Eggs leaving an oiler are wet with mineral oil, and the cup reaches them through a hole in the head's guard. Design the vacuum bellows cup for that station, in one piece.

It pushes onto a plain steel tube, 20 mm outside with a 1.5 mm wall and a square end. Take the tube's end as datum: the cup reaches 12 mm up the tube and at most 32 mm below its end. The cup must pass the guard's 27 mm hole.

The shell's tip has a radius of about 20 mm and may lean 5°. Draw it up at least 4 mm at 0.3 bar of vacuum and hold 2.2 N, safety included. The cup must survive 0.45 bar, and must stay on the tube, oily, during a 0.05 bar blow-off pulse. Food contact applies, with a 60 °C wash every day. Yearly need: 50,000.

Mineral oil swells silicone, so this is food-grade nitrile at 60 Shore A, compression moulded between two plates that part lengthwise.

The sleeve is 19 mm inside and 1.5 mm thick, and stretches 5% over the tube. At a modulus of 3 MPa and a friction of 0.2 it grips with about 3 N, while the pulse pushes with 1.6 N. A 20.4 mm lead-in admits the tube's square end, which stops on a 2 mm floor with a 12 mm port. The collar under the floor is 3 to 5 mm thick and holds the top of the bellows round.

Three folds at 4.3 mm pitch have walls of about 1 mm, and could close 6.9 mm. I expect 5 mm at 0.3 bar, which needs a test. The end ring is 23.6 mm across, so it clears the hole by 1.7 mm all round, and is hollowed to a lip 1 mm thick. Even the narrowest inner waist, 10.6 mm, would hold 2.6 N.

The part in FreeCAD (millimetres):

```python
"""Black cup, standing on its lip at z = 0; the tube's end stops on the floor at z = 26.5."""

import math
import FreeCAD as App
import Part
from FreeCAD import Vector

ROOT_FILLET = 0.5
SEAM_WIDTH, SEAM_HEIGHT = 0.3, 0.1  # where the mould's two plates meet
BLACK_HEIGHT = 38.5
BLACK_SLEEVE_D, BLACK_SLEEVE_Z, BLACK_EDGE = 22, 19.8, 0.3
BLACK_BORE_D, BLACK_BORE_DEPTH = 19, 12  # stretches 5% over a 20 x 1.5 stainless tube (ISO 1127), which stops on the floor
BLACK_LEAD_D, BLACK_LEAD_ANGLE = 20.4, 35  # the rim's inner bevel, wide enough for the tube's square end
BLACK_PORT_D = 12
BLACK_FLOOR = 2
BLACK_CROWN = (16, 19.4, 0.8)  # a thick collar under the floor holds the top of the bellows round
BLACK_RING_D, BLACK_RING_HEIGHT = 23.6, 3
BLACK_CREST_D, BLACK_CREST_Z = 22.6, 6  # the lowest crest
BLACK_FOLDS, BLACK_PITCH, BLACK_TAPER, BLACK_BEND = 3, 4.3, 0.8, 0.3
BLACK_FOLD_DEPTH = 3.1  # deep folds are stiff as rings and soft along the axis
BLACK_FOLD_WALL = 1.9  # along a radius; about 1 mm square to the flank
BLACK_MOUTH_D = 22.4
BLACK_SEAT = (21.6, 0.55, 0.3)
BLACK_RELIEF = (21.6, 1.2, 0.6)  # hollows the ring to a lip 1 mm thick


def crest(d, z, radius):
    """A bend that bulges outward, as (distance of its centre from the axis, height, signed radius)."""
    return d / 2 - radius, z, radius


def waist(d, z, radius):
    """A bend that is drawn inward."""
    return d / 2 + radius, z, -radius


def corner(d, z):
    return d / 2, z, 0


def grown(bend, by):
    """The bend about the same centre, so much further out."""
    return bend[0], bend[1], bend[2] + by


def narrowed(bend, by):
    """The same bend, so much nearer the axis."""
    return bend[0] - by, bend[1], bend[2]


def folds(count, crest_d, crest_z, pitch, taper, depth, radius):
    """Crests that narrow upward by taper, each with the waist under it."""
    bends = []
    for k in range(count):
        d, z = crest_d - k * taper, crest_z + k * pitch
        bends += [waist(d + taper / 2 - 2 * depth, z - pitch / 2, radius), crest(d, z, radius)]
    return bends


def flank(lower, upper):
    """The two ends of the straight line that is tangent to both bends."""
    (r0, z0, radius0), (r1, z1, radius1) = lower, upper
    way = math.atan2(z1 - z0, r1 - r0) - math.asin((radius1 - radius0) / math.hypot(r1 - r0, z1 - z0))
    outward = Vector(math.sin(way), 0, -math.cos(way))
    return Vector(r0, 0, z0) + outward * radius0, Vector(r1, 0, z1) + outward * radius1


def half_section(*bends):
    """Flanks and tangent arcs through the bends from bottom to top, closed along the axis."""
    flanks = [flank(lower, upper) for lower, upper in zip(bends, bends[1:])]
    bottom, top = flanks[0][0], flanks[-1][1]
    edges = [Part.makeLine(*flanks[0])]
    for (_, end), (onward, far), (r, z, radius) in zip(flanks, flanks[1:], bends[1:]):
        if radius:
            centre = Vector(r, 0, z)
            middle = centre + (end + onward - centre * 2).normalize() * abs(radius)
            edges.append(Part.Arc(end, middle, onward).toShape())
        edges.append(Part.makeLine(onward, far))
    edges += Part.makePolygon([top, Vector(0, 0, top.z), Vector(0, 0, bottom.z), bottom]).Edges
    return Part.Face(Part.Wire(edges))


def revolved(section):
    return section.revolve(Vector(0, 0, 0), Vector(0, 0, 1), 360)


def seam(ridge):
    """The line that the mould's plates leave down both sides of a cup."""
    line = ridge.translated(Vector(0, -SEAM_WIDTH / 2, 0)).extrude(Vector(0, SEAM_WIDTH, 0))
    return line.fuse(line.mirror(Vector(0, 0, 0), Vector(1, 0, 0))).removeSplitter()


BLACK_BELLOWS = folds(BLACK_FOLDS + 1, BLACK_CREST_D, BLACK_CREST_Z, BLACK_PITCH, BLACK_TAPER, BLACK_FOLD_DEPTH, BLACK_BEND)[:-1]
BLACK_FLOOR_Z = BLACK_HEIGHT - BLACK_BORE_DEPTH

foot, ring = corner(BLACK_RING_D, 0), crest(BLACK_RING_D, BLACK_RING_HEIGHT - BLACK_BEND, BLACK_BEND)
sleeve = [crest(BLACK_SLEEVE_D, BLACK_SLEEVE_Z, BLACK_BEND), crest(BLACK_SLEEVE_D, BLACK_HEIGHT - BLACK_EDGE, BLACK_EDGE)]
skin = half_section(foot, ring, *BLACK_BELLOWS, *sleeve, corner(BLACK_BORE_D, BLACK_HEIGHT))
inside = half_section(
    corner(BLACK_MOUTH_D, 0), waist(*BLACK_SEAT), crest(*BLACK_RELIEF), *(narrowed(b, BLACK_FOLD_WALL) for b in BLACK_BELLOWS),
    crest(*BLACK_CROWN), corner(BLACK_PORT_D, BLACK_FLOOR_Z - BLACK_FLOOR),
)
ridge = half_section(
    corner(BLACK_MOUTH_D, ring[1]), *(grown(b, SEAM_HEIGHT) for b in (*BLACK_BELLOWS, *sleeve)),
    corner(BLACK_BORE_D, BLACK_HEIGHT + SEAM_HEIGHT),
)
lead_depth = (BLACK_LEAD_D - BLACK_BORE_D) / 2 / math.tan(math.radians(BLACK_LEAD_ANGLE))
socket = half_section(
    corner(BLACK_PORT_D, BLACK_FLOOR_Z - BLACK_FLOOR), waist(BLACK_PORT_D, BLACK_FLOOR_Z - ROOT_FILLET, ROOT_FILLET),
    crest(BLACK_BORE_D, BLACK_FLOOR_Z + ROOT_FILLET, ROOT_FILLET), corner(BLACK_BORE_D, BLACK_HEIGHT - lead_depth),
    corner(BLACK_LEAD_D, BLACK_HEIGHT), corner(BLACK_LEAD_D, BLACK_HEIGHT + SEAM_HEIGHT),
)
cup = revolved(skin)
cup = cup.makeFillet(BLACK_EDGE, [e for e in cup.Edges if isinstance(e.Curve, Part.Circle) and abs(e.CenterOfMass.z) < 0.01])
cup = cup.fuse(seam(ridge)).removeSplitter()
cup = cup.cut(revolved(inside))
cup = cup.cut(revolved(socket))

result = cup
Part.show(result)
```
